- Needed: 6,000 a year, two in each gripper.
- Job: lock a small adjusting spindle in the end of a gripper jaw, yet let a key reach it.
- Datum: centre line of the jaw's slot, at a shoulder 3.8 mm inside the jaw's end.
- Pocket: 4 mm high, from 3.4 mm on the spindle's side to 4.2 mm on the other. The shoulder fills the last 0.8 mm of that other side; the rest is open slot. The pocket is open on the jaw's underside, and its roof has a 1.1 mm radius in the corner on the shoulder's side.
- Spindle: M2, 1.5 mm off centre. Its end stands 2.6 mm out from the shoulder and has a 0.9 mm hexagon socket.
- Screw: countersunk M1.6 x 12, head 3 mm, 1.5 mm off centre on the shoulder's side. It threads into the jaw behind the slot.
- The piece may stand out of the jaw's end by 0.2 mm at most.
- Vibration and shocks from 10 million strokes.

One screw has to hold two things, the spindle and this piece. A strap clamp does it. A heel, 0.8 mm wide, rests on the jaw's shoulder; the screw pulls in the middle; the far side presses on the spindle's end.

The heel bears about 2.2 mm from the screw and 5.2 mm from the spindle, so 2.2 / 5.2 = 42% of the screw's pull locks the spindle.

The spindle's end sits in a 2.3 mm bore, 2.6 mm deep. A 1.3 mm hole goes on through to the outside for the key: loosen the screw, turn the spindle, tighten again.

The block is 3.4 mm long, 0.4 mm inside the jaw's end if the spindle is exactly 10 mm long, and 0.1 to 0.15 mm clear of the pocket so that it can rock. The 0.4 mm is room for a long spindle: an M2 x 10 set screw may be 0.29 mm over length. The block then tips on the heel's outer edge, 4.55 mm from the spindle's near edge, and its far edge, 7.3 mm away, comes out by 0.29 x 7.3 / 4.55 = 0.47 mm. A block flush with the jaw's end would stand out by all of that, where 0.2 mm is allowed; this one stands out by 0.47 - 0.4 = 0.07 mm. The screw head is sunk. The forces are small, so 6061-T6 will do, milled with the clamping face and spindle seat in one set-up.

The model, in build123d:

```python
"""Cam holder. A strap clamp: it rocks on its heel until the screw has drawn its toe onto the spindle's end."""

from collections import namedtuple
from build123d import *

Screw = namedtuple("Screw", "d length head_d head_h key")
CAM_SLOT_X, CAM_SLOT_WIDTH, CAM_SLOT_HEIGHT, CAM_SLOT_R = 18.3, 6.8, 4, 1.1
CAM_SCREW_Y = 1.5
CAM_GAP = 0.1
CAM_SIDE_GAP = 0.15
HOLDER_X, HOLDER_LENGTH, HEEL, KEY_HOLE_D = 24.7, 3.4, 0.8, 1.3  # 0.4 short of the jaw's end: a long spindle tips the holder outward
SPINDLE_SEAT_D, SPINDLE_SEAT_DEPTH = 2.3, 1
CLAMP_HOLE_D = 1.9
CLAMP_SINK = 0.05
CLAMP_SCREW = Screw(1.6, 12, 3, 0.7, 1.3)
SPINDLE = Screw(2, 10, 0, 0, 0.9)
SPINDLE_END_X = CAM_SLOT_X - SPINDLE_SEAT_DEPTH + SPINDLE.length


def holder_outline(side_gap=CAM_SIDE_GAP, gap=CAM_GAP):
    """The cam holder's section (Y, Z), with its heel on the clamp screw's side."""
    y, z = CAM_SLOT_WIDTH / 2 - side_gap, CAM_SLOT_HEIGHT / 2 - gap
    return [(-y, -z), (y + HEEL, -z), (y + HEEL, z, CAM_SLOT_R), (-y, z)]


def outline(corners, plane=Plane.XY):
    with BuildSketch() as sketch:
        Polygon(*[c[:2] for c in corners], align=None)
        for x, y, radius in (c for c in corners if len(c) > 2 and c[2]):
            fillet(sketch.vertices().sort_by_distance((x, y, 0))[0], radius)
    return plane * sketch.sketch


def turned(corners):
    with BuildPart() as part:
        revolve(outline(corners, Plane.XZ), Axis.Z)
    return part.part


def bored(d, depth, lead_in=0):
    mouth = [(d / 2 + lead_in, 0)] if lead_in else []
    return turned([(0, 0), *mouth, (d / 2, lead_in), (d / 2, depth), (0, depth)])


def holes(hole, along, mouths):
    """Sinks a hole into the piece being built, at each mouth."""
    with Locations(*[Plane(mouth, z_dir=along).location for mouth in mouths]):
        add(hole, mode=Mode.SUBTRACT)


INWARD = (-1, 0, 0)
OUTWARD = (1, 0, 0)

with BuildPart() as holder:
    extrude(outline(holder_outline(), Plane.YZ), HOLDER_LENGTH, dir=OUTWARD)
    holes(bored(SPINDLE_SEAT_D, SPINDLE_END_X - HOLDER_X), OUTWARD, [(0, -CAM_SCREW_Y, 0)])
    holes(bored(KEY_HOLE_D, HOLDER_LENGTH), OUTWARD, [(0, -CAM_SCREW_Y, 0)])
    sunk = bored(CLAMP_HOLE_D, HOLDER_LENGTH, (CLAMP_SCREW.head_d - CLAMP_HOLE_D) / 2 + CLAMP_SINK)
    holes(sunk, INWARD, [(HOLDER_LENGTH, CAM_SCREW_Y, 0)])

result = holder.part
```
